- Weather cap for a 24 GHz radar that looks all round; a farm drone carries one upright and one lying on its side.
- Datum: the rim of the radar's round metal base, 114 mm across.
- The base has a spigot 109.9 mm across and 5 mm high for the cap to sit on.
- Inside stands an antenna panel 92 mm wide, 26 mm thick, its top 117 mm above the rim. It does not turn.
- The beam must pass with little and even loss in every direction.
- Sun, spray chemicals, hose-down, light knocks from twigs.
- Needed: 60,000 a year.

Even loss all round means an even wall and no ribs, bosses or screws in the beam. The cap is therefore a plain round cup with a 3.7 mm wall all over the beam's way, moulded in ASA, which passes radar and keeps its strength in sunlight.

It is 114 mm across at the rim, flush with the base, and slips over the spigot, where it can be bonded. It is 129 mm high, which leaves 8 mm between the panel's top and the inside. The sides draw in by 1.2° so that the tall cup leaves its core; round the panel's top the bore is still about 102 mm, against the panel's diagonal of 96 mm. An 8 mm radius at the crown sheds twigs and water. 
The need for little loss sets the wall's thickness. A 24 GHz wave is 12.5 mm long in air and about 7.5 mm in ASA (permittivity about 2.8). A 2 mm wall would be close to a quarter wave, where the echoes from the wall's two faces add up: about 22% of the power would be thrown back at each pass, or 2.2 dB out and back. The wall is therefore half a wave, 3.7 mm, where the echoes cancel if the wave meets it squarely; in front of the panel's edges it meets the wall at a slant, and some echo remains. The thicker wall adds about 90 g. Only the lowest 5.5 mm have a 2 mm wall, to fit over the spigot. The loss at 24 GHz remains to be measured.

The model, in FreeCAD:

```python
"""Radome."""

import math
import FreeCAD as App
import Part
from FreeCAD import Vector

WALL = 2  # mouldings and small castings
RADAR_D = 114
RADOME_H = 129
RADOME_WALL = 3.7  # half a wave in ASA at 24 GHz
RADOME_DRAFT = 1.2
SEAT_H = 5.5  # the thinner rim, over the base's 5 mm spigot
ROOT_R = WALL / 4  # where the rim meets the thicker wall
TOP_R = 8


def tan(angle):
    return math.tan(math.radians(angle))


def post(d, start, end, draft=RADOME_DRAFT):
    """A round boss, or cored hole, d across at start."""
    top = d / 2 - abs(end - start) * tan(draft)
    return Part.makeCone(d / 2, top, end - start, Vector(0, 0, start))


def rounded_post(d, h, r):
    """A post from z = 0 with its top edge rounded."""
    shape = post(d, 0, h)
    return shape.makeFillet(r, [e for e in shape.Edges if abs(e.CenterOfMass.z - h) < 0.1])


# the wall is measured square to the drafted side
core_d = RADAR_D - 2 * RADOME_WALL / math.cos(math.radians(RADOME_DRAFT))

dome = rounded_post(RADAR_D, RADOME_H, TOP_R)
dome = dome.cut(rounded_post(core_d, RADOME_H - RADOME_WALL, TOP_R - RADOME_WALL))
dome = dome.cut(post(RADAR_D - 2 * WALL, 0, SEAT_H))

seat_edges = [e for e in dome.Edges if abs(e.CenterOfMass.z - SEAT_H) < 0.1]
dome = dome.makeFillet(ROOT_R, [max(seat_edges, key=lambda e: e.Length)])

result = dome
Part.show(result)
```
